Our mower finds the lawn's edge by the weak alternating magnetic field of a buried wire. The pickup coil has to sit out in the nose, well ahead of the metal frame, and this part holds it there.

Datum: the coil's vertical axis, on the mower's centre line, and the top face of the frame's front flange.
- The flange has two 6.6 mm holes 125 mm behind the axis, 14 mm to each side. It ends 105 mm behind the axis.
- The coil is 24 mm across. A box over it, 46 × 46 mm, has two holes for M4 screws, 30 mm to each side of the axis.
- Steel brackets stand 94 mm to either side of the centre line.

Coil, box and lead weigh less than 0.1 kg. Take jolts of 10 g. It is damp there. 300 a year.

Metal sheet under the coil would carry eddy currents and screen the field, so the bracket is plastic. ABS sheet, cut on a router, needs no tool at 300 a year. It must not go on a laser, which melts the edge and drives poisonous fumes, hydrogen cyanide among them, out of ABS.

I make it a flat tongue, 8 mm thick. That gives the box's M4 screws two diameters of thread tapped straight into the plastic, with no metal inserts beside the coil. It also makes the tongue stiff: a 10 g jolt is 10 N at 105 mm from the flange's edge, and the tongue's own overhanging 70 g adds 7 N at 72 mm. Over a section 52 × 8 mm that is only 2.8 MPa.

The tongue is 52 mm wide at the frame, round the two 6.6 mm bolt holes. Under the box it widens to 76 mm, so the M4 holes have 8 mm of plastic outside their centres. Its corners are rounded to 6 mm, which leaves no sharp notch where the width changes.

The model, in build123d:

```python
"""Pickup bracket. Its origin lies under the pickup."""

from build123d import *

CLEAR = {3: 3.4, 4: 4.5, 5: 5.5, 6: 6.6, 8: 9, 12: 12.5}
FRONT_X = 490
PICKUP_X = 645
PICKUP_BOX = (46, 46, 34)
PICKUP_EAR = 30
NOSE_BOLT_X = 30
NOSE_BOLT_Y = 14
PICKUP_T = 8  # the bracket is plastic: metal under the coil would screen it

root, (long, wide, _) = FRONT_X - PICKUP_X, PICKUP_BOX
with BuildPart() as bracket:
    with BuildSketch():
        Polygon((root + 14, -26), (-long, -26), (-long / 2 - 4, -PICKUP_EAR - 8), (long / 2 + 4, -PICKUP_EAR - 8), (long / 2 + 4, PICKUP_EAR + 8),
                (-long / 2 - 4, PICKUP_EAR + 8), (-long, 26), (root + 14, 26), align=None)
        fillet(vertices(), 6)
    extrude(amount=PICKUP_T)
    with Locations(*[(root + NOSE_BOLT_X, side * NOSE_BOLT_Y) for side in (-1, 1)]):
        Hole(CLEAR[6] / 2)
    with Locations((0, -PICKUP_EAR), (0, PICKUP_EAR)):
        Hole(4 / 2)  # M4

result = bracket.part
```
